The last joint of a glove finger is driven by air at 105 kPa, 120 at most, and pulled open by 55 kPa of vacuum. We need the piece that turns this air into motion, 100,000 a year. Measure from the hinge line, which lies in a strip that doesn't stretch. The air axis runs 14 mm above it. The tube behind ends in a 9.9 mm spigot with a flat 0.6 deep, whose tip lies 8.3 mm behind the hinge inside a clip for an 11 mm neck; the clip ends 8 mm behind the hinge. In front, a cap begins 8 mm past the hinge, with a seat 11.1 mm across and 2 deep, then a 10.1 bore. The joint moves from 0 to 40°. The strip is 22 wide, and neighbouring fingers run close beside it.

It must lengthen under pressure, shorten under vacuum and end the air path. Blow moulding in soft PVC of 95 Shore A gives thin folds and a closed end in one piece.

Four folds fill the 16 mm between clip and cap. They are 20 mm over the crests, inside the strip's width, and 13 at the roots, with a 0.5 wall. The mean bore is 15.5 mm, so 105 kPa gives 20 N, or 0.28 N m about the hinge. As a plain tube at the crest, 120 kPa means 0.12 × 10 / 0.5 = 2.4 MPa.

The piece is blown in a 30° curve, so it rests inside its travel. When straight, the crests still stand 2.2 mm apart. The socket behind has a flat that matches the spigot's and sets the curve's direction. The shut spigot in front is cemented into the cap.

CAD program (build123d, mm):

```python
"""Tip bellows. The origin is level with the hinge line and 12.5 behind it, in the middle of the clip behind; Y runs toward the fingertip, Z from the strip up to the air axis."""

import math
from build123d import *

SLIM_DRAFT = 0.6
SUBTRACT = Mode.SUBTRACT
PITCH = 25
CLIP_L = 9
AXIS_H = 14
FREE = PITCH - CLIP_L
CREST_D, ROOT_D, FOLDS, CREST_R, ROOT_R = 20, 13, 4, 0.9, 0.5
NECK_D, SKIN = 11, 0.5
JOINT_Y, JOINT_L, JOINT_D, JOINT_FLAT, JOINT_PORT = -2.5, 6.7, NECK_D - 2 * SKIN - 0.1, 0.6, 7  # the bellows' spigot, from the middle of a clip
STRAIGHT = 0
BENT = 30


def sin(angle):
    return math.sin(math.radians(angle))


def cos(angle):
    return math.cos(math.radians(angle))


def tan(angle):
    return math.tan(math.radians(angle))


def rod(start, along, d, length):
    return Solid.make_cylinder(d / 2, length, Plane(start, z_dir=along))


def pin(mouth, along, d, length, draft=SLIM_DRAFT):
    """A cored hole or a drafted round, d across at its mouth and narrower further on."""
    return Solid.make_cone(d / 2, d / 2 - length * tan(draft), length, Plane(mouth, z_dir=along))


def step_before(bend):
    """The frame of the clip before, seen from a clip."""
    return Pos(0, -PITCH / 2, 0) * Rot(bend, 0, 0) * Pos(0, -PITCH / 2, 0)


def clip_frames(start, bends):
    frames = [start]
    for bend in bends:
        frames.append(frames[-1] * step_before(bend).inverse())
    return frames


def fold_frame(bend, s):
    """Square to the bellows, s from the middle of a group of folds; Z is its axis."""
    place = Pos(0, s, 0)
    if bend:
        radius = FREE / 2 / tan(bend / 2)
        place = Pos(0, 0, -radius / cos(bend / 2)) * Rot(-bend * s / FREE, 0, 0) * Pos(0, 0, radius)
    return Pos(0, PITCH / 2, 0) * Rot(-bend / 2, 0, 0) * place * Pos(0, 0, AXIS_H) * Rot(-90, 0, 0)


def folds(bend, inset):
    """A group of folds between two clips, or what lies so far within it: round crests and roots, and cones that run into them."""
    half_fold = FREE / FOLDS / 2
    spread = (fold_frame(bend, half_fold).position - fold_frame(bend, 0).position).length
    crest, root, neck = CREST_D / 2 - CREST_R, ROOT_D / 2 + ROOT_R, NECK_D / 2 + ROOT_R
    wrap = lambda low: math.degrees(math.atan2(crest - low, spread) + math.asin((CREST_R + ROOT_R) / math.hypot(crest - low, spread)))
    wraps = [0, wrap(neck), *[wrap(root)] * (2 * FOLDS - 2), wrap(neck), 0]
    skin, rims = [], []
    for k, (before, after) in enumerate(zip(wraps, wraps[1:])):
        centre, radius, outward = (crest, CREST_R - inset, 1) if k % 2 else (root if before and after else neck, ROOT_R + inset, -1)
        arc = [(centre + outward * radius * cos(a), 0, radius * sin(a)) for a in (-before, (after - before) / 2, after)]
        place = fold_frame(bend, k * half_fold - FREE / 2)
        skin.append(place * Face.revolve(Edge.make_three_point_arc(*arc), 360, Axis.Z))
        rims += [place * Pos(0, 0, z) * Edge.make_circle(r) for r, _, z in arc[::2]]
    skin += [Face.make_surface_from_curves(*pair) for pair in zip(rims[1:-1:2], rims[2::2])]
    return Solid(Shell(skin + [Face(Wire(rim)) for rim in (rims[0], rims[-1])]))


def bellows_skin(bends, inset=0, rear=0):
    """The outside of a length of bellows, or what lies so far within it; its socket runs on by rear."""
    frames, neck, spigot = clip_frames(Location(), bends), NECK_D / 2 - inset, JOINT_D / 2 - inset
    cone, end, flat = JOINT_Y - inset / 4, JOINT_Y + JOINT_L - inset, NECK_D / 2 - JOINT_FLAT - inset
    with BuildPart() as front:
        with BuildSketch(Plane.XY.offset(AXIS_H)):
            Polygon((0, -CLIP_L / 2), (neck, -CLIP_L / 2), (neck, cone - 1), (spigot, cone), (spigot, end - 0.6), (spigot - 0.3, end), (0, end), align=None)
        revolve(axis=Axis((0, 0, AXIS_H), (0, 1, 0)))
        with Locations((spigot - JOINT_FLAT, cone - 0.5 - inset, AXIS_H)):
            Box(NECK_D, CLIP_L, NECK_D, align=(Align.MIN, Align.MIN, Align.CENTER), mode=SUBTRACT)
    with BuildPart() as socket:
        add(rod((0, CLIP_L / 2, AXIS_H), (0, -1, 0), 2 * neck, CLIP_L / 2 - JOINT_Y + rear))
        if bends[0] != STRAIGHT:  # a finger's first length starts straight and has a round socket
            with Locations((flat, JOINT_Y + JOINT_L - 1.5 + inset, AXIS_H)):
                Box(NECK_D, 2 * CLIP_L, NECK_D, align=(Align.MIN, Align.MAX, Align.CENTER), mode=SUBTRACT)
    with BuildPart() as skin:
        add([frame * folds(bend, inset) for frame, bend in zip(frames, bends)])
        add([frame * rod((0, -CLIP_L / 2, AXIS_H), (0, 1, 0), 2 * neck, CLIP_L) for frame in frames[1:-1]])
        add([socket.part, frames[-1] * front.part])
    return skin.part


def port(bends):
    """The frame of the hole in the spigot's end."""
    return clip_frames(Location(), bends)[-1] * Pos(0, JOINT_Y + JOINT_L, AXIS_H)


bends = [BENT]
shut = True

# The lengths are solvent-cemented into one tube for each finger, which is leak-tested before it is fitted
# Each spigot goes in to its shoulder and laps 6 (180 mm2) inside a clip, where nothing bends; pressure swells it into its socket, and vacuum pulls with 7 N: 0.04 MPa.
with BuildPart() as length:
    add(bellows_skin(bends))
    add(bellows_skin(bends, SKIN, rear=1), mode=SUBTRACT)
    add(pin((0, JOINT_Y - 0.3, AXIS_H), (0, 1, 0), NECK_D + 1, 2, 59), mode=SUBTRACT)  # the socket's lead-in
    if not shut:
        add(port(bends) * rod((0, 0, 0), (0, -1, 0), JOINT_PORT, 1), mode=SUBTRACT)

result = length.part
```
